A container rests by its corner fittings on rails along a carrier, and this part continues such a rail inward over a deck sheet, so that a box that slides in a hard stop keeps its footing. It butts against the next rail, whose top is 20 mm above the deck; from that joint the far edge of a sliding fitting can come 622 mm inward, and across the rail's centreline the fitting may reach from 98.5 mm on one side to 115.5 mm on the other, where a guide stands. A fitting presses with up to 88 kN at rest, a bar on edge and a rib support the deck under the centreline as far as 550 mm from the joint, and 240 parts are needed a year for outdoor work in salt air.

The rail has to be level with its neighbour, so it is cut from 20 mm S355 plate and welded flat on the deck. Plate of that thickness needs no machining on top, and it spreads the fitting's load to the bar below.

It is 640 mm long. The farthest fitting edge comes to 622 mm, which leaves 18 mm of rail behind it.

The width is 200 mm, 100 to each side. That covers the fitting's inner reach of 98.5 mm. On the outer side the fitting can overhang by 15.5 mm when the box touches the guide, and the gap between rail and guide leaves room for the weld. The free end has 20 mm corner radii, while the other end is square for the butt joint.

The model, in OpenSCAD:

```openscad
// Wing seat.

$fn = 96;

SEAT_W = 200;
SEAT_Z = 1500;
WING_SEAT_Y = 5040;
DECK_Z = 1480;
WING_Y1 = 5680;
CORNER_R = 20;

SEAT_L = WING_Y1 - WING_SEAT_Y;
SEAT_T = SEAT_Z - DECK_Z;

module outline() {
    hull() {
        for (side = [-1, 1])
            translate([side * (SEAT_W / 2 - CORNER_R), CORNER_R - SEAT_L])
                circle(r = CORNER_R);
        translate([-SEAT_W / 2, -CORNER_R])
            square([SEAT_W, CORNER_R]);
    }
}

translate([0, 0, -SEAT_T])
    linear_extrude(height = SEAT_T)
        outline();
```
